The battery and motor electronics of a small vehicle sit in an open-topped box, and this part closes it against drips from an aquarium above. The box is 140 x 170 mm outside with 2.4 mm walls and 4 mm corner radii. From the centre of its rim, screw bosses for 2.9 mm tapping screws stand at (±64.1, ±79.1) and fill 7 mm of each inside corner. The battery's strap comes to 6 mm below the rim. The closed box must slide out under a frame 7.2 mm above the rim, and the screws' heads take 2.4 mm of that. It carries no load beyond a hand's press; the need is two a year.

Height is tight on both sides. A 3 mm plate with 2.4 mm screw heads leaves 1.8 mm under the frame, so stiffness has to come from below.

Four ribs, 2.4 mm wide and 5 mm deep, cross the underside, two each way at the third points. They stop 1 mm above the battery's strap and keep the large plate from drumming or sagging under a hand.

A lip, 2 mm deep and 1.6 mm thick, drops inside the walls with 0.3 mm play and steps round the corner bosses. It locates the lid before the screws go in.

Ribs and a stepped lip on one plate suit powder printing in PA12, with no tool to pay for. Holes of 3.4 mm clear the screws, and the top edge has a 1 mm chamfer.

CAD program (CadQuery, mm):

```python
"""Grey lid."""

import cadquery as cq

CLEAR = {2.5: 2.9, 3: 3.4, 4: 4.5, 5: 5.5}  # clearance holes by thread
CORNER_BOSS, LIP_H, LIP_T, LIP_PLAY = 7, 2, 1.6, 0.3
BOX_X = 140
BOX_Y = 170
BOX_WALL = 2.4
BOX_R = 4
BOX_LID_T = 3
LID_RIB_H = 5
RIB_T = 2.4


def corners(x, y):
    return [(a * x / 2, b * y / 2) for a in (-1, 1) for b in (-1, 1)]


def lid_screws(length, width, wall):
    return corners(length - 2 * wall - CORNER_BOSS, width - 2 * wall - CORNER_BOSS)


def box_room(length, width, wall, play=0):
    """The inside of a box, less a screw boss in each corner."""
    bosses = (
        cq.Workplane("XY")
        .pushPoints(corners(length - 2 * wall, width - 2 * wall))
        .rect(2 * (CORNER_BOSS + play), 2 * (CORNER_BOSS + play))
        .extrude(-LIP_H)
        .edges("|Z")
        .fillet(3 + play)
    )
    return (
        cq.Workplane("XY")
        .rect(length - 2 * (wall + play), width - 2 * (wall + play))
        .extrude(-LIP_H)
        .cut(bosses)
    )


def lid(length, width, wall, radius, thickness):
    """Its lip locates it in the box's mouth."""
    outer, inner = box_room(length, width, wall, LIP_PLAY), box_room(length, width, wall, LIP_PLAY + LIP_T)
    return (
        cq.Workplane("XY")
        .rect(length, width)
        .extrude(thickness)
        .edges("|Z")
        .fillet(radius)
        .faces(">Z")
        .edges()
        .chamfer(1)
        .union(outer.cut(inner))
        .faces(">Z")
        .workplane(origin=(0, 0, 0))
        .pushPoints(lid_screws(length, width, wall))
        .hole(CLEAR[3])
    )


plain = lid(BOX_X, BOX_Y, BOX_WALL, BOX_R, BOX_LID_T)
inset = 2 * BOX_WALL + LIP_T

# ribs
long_ribs = (
    cq.Workplane("XY")
    .rarray(BOX_X / 3, 1, 2, 1)
    .rect(RIB_T, BOX_Y - inset)
    .extrude(-LID_RIB_H)
)
cross_ribs = (
    cq.Workplane("XY")
    .rarray(1, BOX_Y / 3, 1, 2)
    .rect(BOX_X - inset, RIB_T)
    .extrude(-LID_RIB_H)
)

result = plain.union(long_ribs).union(cross_ribs)
```
